The telemetry radio of a drone rides on its left leg, in a case with a separate lid. Datum: the leg's axis, z up the leg, x forward, y outboard; mm.
- Leg: tube of 22 diameter, passing right through; bonded, 0.1 gap.
- Lid: meets the case at z 89; two 2.2 tapping screws from below at x -17, y ±8.5.
- Radio: 35 long, 14 wide, 27 high, rear face at x -67.6, underside at z 63.5. M2.5 thread in its underside at x -45.
- Its 6.35 threaded aerial socket points aft at z 80 and is 9.5 long. The aerial needs the last 4.5, and a nut takes 2.
- Compass: 16 × 3 × 14, taped to the inboard wall at x -45.
- Three 3 mm light pipes, outboard side, z 67, at x -53, -46.5 and -40.
- Tightening the aerial must not turn the radio.
- Rain runs down the leg, which leans inboard by 23° toward its top and, in that leaning plane, forward by 14°. 150 a year.

At 150 a year, with ribs, bosses and holes from several sides, sintered PA12 is the sensible choice; it is dyed, not painted.

The aerial's socket sets the rear wall. Of its 9.5 mm, aerial and nut use 6.5, so the wall can be 3 mm at most. I make it 2.4, against 1.3 elsewhere. Four ribs stand 0.2 mm off the radio's sides and keep it from turning, and a screw from below holds it on a boss with 2 mm under the head.

The body is 28 mm wide and wraps the leg with a sleeve about 40 mm long, which gives the bond its area. The floor slopes down toward the leg. Water that gets in along the tube finds a 5 mm drain close behind the sleeve, more than 10 mm below the radio. Alone, that drain doesn't empty the case: the leg leans inboard, so the lowest spot is the narrow pocket between the sleeve and the inboard wall, and water would stand almost 10 mm deep there before it reached the drain. Behind the inboard screw boss it would stand over 3 mm deep. So two more 5 mm drains go through the foot of the inboard wall, at x -4 and -22.5, one on each side of that boss. A 3 mm hole through the floor, clear of the sleeve, would still leave over 3 mm of water in the narrow pocket; with the two in the wall, no more than about 2 mm stays anywhere on the floor.

The lid's screws have recessed heads in their own bosses. Three 3.1 mm holes take the light pipes. A low rib runs up the front edge.

The model, in FreeCAD:

```python
"""Left radio case."""

import FreeCAD as App
import Part
from FreeCAD import Vector
import math

SIDES = (-1, 1)  # right, left
CLEAR = {2: 2.4, 2.5: 2.9, 3: 3.4, 4: 4.5, 5: 5.5}
BOND = 0.1
DRAIN_D = 5
LEG_D = 22
CASE_W, CASE_REAR, CASE_SEAM, CASE_WALL = 28, -70, 89, 1.3
CASE_FRONT_Z, CASE_REAR_Z = 45, 61  # the sloping floor's height at its two ends
CASE_KEEL = (58, 80, 5, 1.2)  # a low rib on its front edge: from, to, width and height
CASE_SCREW = (-17, 8.5)
CASE_DRAIN_X = -16  # a drain through the floor behind the sleeve, between the lid's screws
CASE_SIDE_DRAINS = [(-4, 52), (-22.5, 55.5)]  # x, z of two more through the foot of the inboard wall, before and behind the screw's boss
CASE_REAR_T, CASE_RIB_X, CASE_RIB_T, RADIO_PLAY = 2.4, (-60, -35), 1.5, 0.2  # the wall that takes the SMA socket; four ribs keep the radio from turning
RADIO_SCREW_X = -45
RADIO_BOSS = (8.4, 2)
RADIO_SIZE, RADIO_Z = (35, 14, 27), 77
LAMP_X, LAMP_Z, LAMP_D = (-53, -46.5, -40), 67, 3
ANTENNA_Z = 80
SMA_D = 6.35


def pin(d, start, end):
    """A round rod or hole between two points."""
    start, end = Vector(start), Vector(end)
    return Part.makeCylinder(d / 2, (end - start).Length, start, end - start)


def case_body(top, wall=0.0):
    """The radio case's wedge up to a height, round about the leg, less wall all round."""
    r = CASE_W / 2
    w, rear, f = r - wall, CASE_REAR + wall, 3 - wall
    z = CASE_FRONT_Z - 5
    m = f * (1 - math.sqrt(0.5))  # from a corner's sides to the middle of its fillet
    outline = Part.Wire([
        Part.LineSegment(Vector(0, w, z), Vector(rear + f, w, z)).toShape(),
        Part.Arc(Vector(rear + f, w, z), Vector(rear + m, w - m, z), Vector(rear, w - f, z)).toShape(),
        Part.LineSegment(Vector(rear, w - f, z), Vector(rear, f - w, z)).toShape(),
        Part.Arc(Vector(rear, f - w, z), Vector(rear + m, m - w, z), Vector(rear + f, -w, z)).toShape(),
        Part.LineSegment(Vector(rear + f, -w, z), Vector(0, -w, z)).toShape(),
        Part.Arc(Vector(0, -w, z), Vector(w, 0, z), Vector(0, w, z)).toShape(),
    ])
    body = Part.Face(outline).extrude(Vector(0, 0, top - z))

    # everything under the sloping floor
    slope = (CASE_FRONT_Z - CASE_REAR_Z) / (r - CASE_REAR)
    x0, x1 = CASE_REAR - 1, r + 1
    under = Part.makePolygon([
        Vector(x0, -CASE_W, z - 5),
        Vector(x1, -CASE_W, z - 5),
        Vector(x1, -CASE_W, CASE_FRONT_Z + slope + wall),
        Vector(x0, -CASE_W, CASE_REAR_Z - slope + wall),
        Vector(x0, -CASE_W, z - 5),
    ])
    return body.cut(Part.Face(under).extrude(Vector(0, 2 * CASE_W, 0)))


RADIO_REAR, RADIO_FOOT = CASE_REAR + CASE_REAR_T, RADIO_Z - RADIO_SIZE[2] / 2
RADIO_SCREW = Vector(RADIO_SCREW_X, 0, RADIO_FOOT - RADIO_BOSS[1])
CASE_SCREWS = [Vector(CASE_SCREW[0], j * CASE_SCREW[1], CASE_SEAM - 3) for j in SIDES]


def case_room():
    """The hollow behind the sleeve, less the bosses and ribs."""
    room = case_body(CASE_SEAM + 1, CASE_WALL)
    room = room.common(Part.makeBox(-RADIO_REAR, CASE_W, 150, Vector(RADIO_REAR, -CASE_W / 2, 0)))
    room = room.cut(Part.makeCylinder(LEG_D / 2 + BOND + CASE_WALL, 150))
    for place in CASE_SCREWS:
        room = room.cut(pin(9.4, place + Vector(0, 0, 12), place - Vector(0, 0, 45)))
    y, r = RADIO_SIZE[1] / 2 + RADIO_PLAY, CASE_W / 2
    profile = [(r, RADIO_FOOT + 1), (r, CASE_SEAM - 1), (y + 2, CASE_SEAM - 1), (y, CASE_SEAM - 4), (y, RADIO_FOOT + 5)]
    for x in CASE_RIB_X:
        for j in SIDES:
            points = [Vector(x - CASE_RIB_T / 2, j * py, pz) for py, pz in profile]
            rib = Part.Face(Part.makePolygon(points + points[:1]))
            room = room.cut(rib.extrude(Vector(CASE_RIB_T, 0, 0)))
    return room.cut(pin(RADIO_BOSS[0], RADIO_SCREW + Vector(0, 0, RADIO_BOSS[1]), RADIO_SCREW - Vector(0, 0, 20)))


def case_keel():
    """The round-ended rib on the case's front edge."""
    foot, head, width, height = CASE_KEEL
    x, r = CASE_W / 2 - 1, width / 2
    outline = Part.Wire([
        Part.LineSegment(Vector(x, r, foot + r), Vector(x, r, head - r)).toShape(),
        Part.Arc(Vector(x, r, head - r), Vector(x, 0, head), Vector(x, -r, head - r)).toShape(),
        Part.LineSegment(Vector(x, -r, head - r), Vector(x, -r, foot + r)).toShape(),
        Part.Arc(Vector(x, -r, foot + r), Vector(x, 0, foot), Vector(x, r, foot + r)).toShape(),
    ])
    return Part.Face(outline).extrude(Vector(height + 1, 0, 0))


def make_left_radio_case():
    case = case_body(CASE_SEAM).cut(case_room())
    case = case.cut(Part.makeCylinder(LEG_D / 2 + BOND, 150))
    case = case.fuse(case_keel()).removeSplitter()

    holes = []
    for place in CASE_SCREWS:
        holes.append(pin(5, place, place - Vector(0, 0, 50)))
        holes.append(pin(2.6, place, place + Vector(0, 0, 4)))
    holes.append(pin(SMA_D + 0.35, (CASE_REAR - 1, 0, ANTENNA_Z), (CASE_REAR + 3, 0, ANTENNA_Z)))
    holes.append(pin(5.2, RADIO_SCREW, RADIO_SCREW - Vector(0, 0, 20)))
    holes.append(pin(CLEAR[2.5], RADIO_SCREW, RADIO_SCREW + Vector(0, 0, RADIO_BOSS[1])))
    holes += [pin(LAMP_D + BOND, (x, 0, LAMP_Z), (x, CASE_W, LAMP_Z)) for x in LAMP_X]
    holes.append(pin(DRAIN_D, (CASE_DRAIN_X, 0, CASE_FRONT_Z), (CASE_DRAIN_X, 0, CASE_REAR_Z)))
    holes += [pin(DRAIN_D, (x, -CASE_W / 2 - 1, z), (x, CASE_WALL + 0.2 - CASE_W / 2, z)) for x, z in CASE_SIDE_DRAINS]  # they stop short of the sleeve
    for hole in holes:
        case = case.cut(hole)
    return case.removeSplitter()


result = make_left_radio_case()
Part.show(result)
```
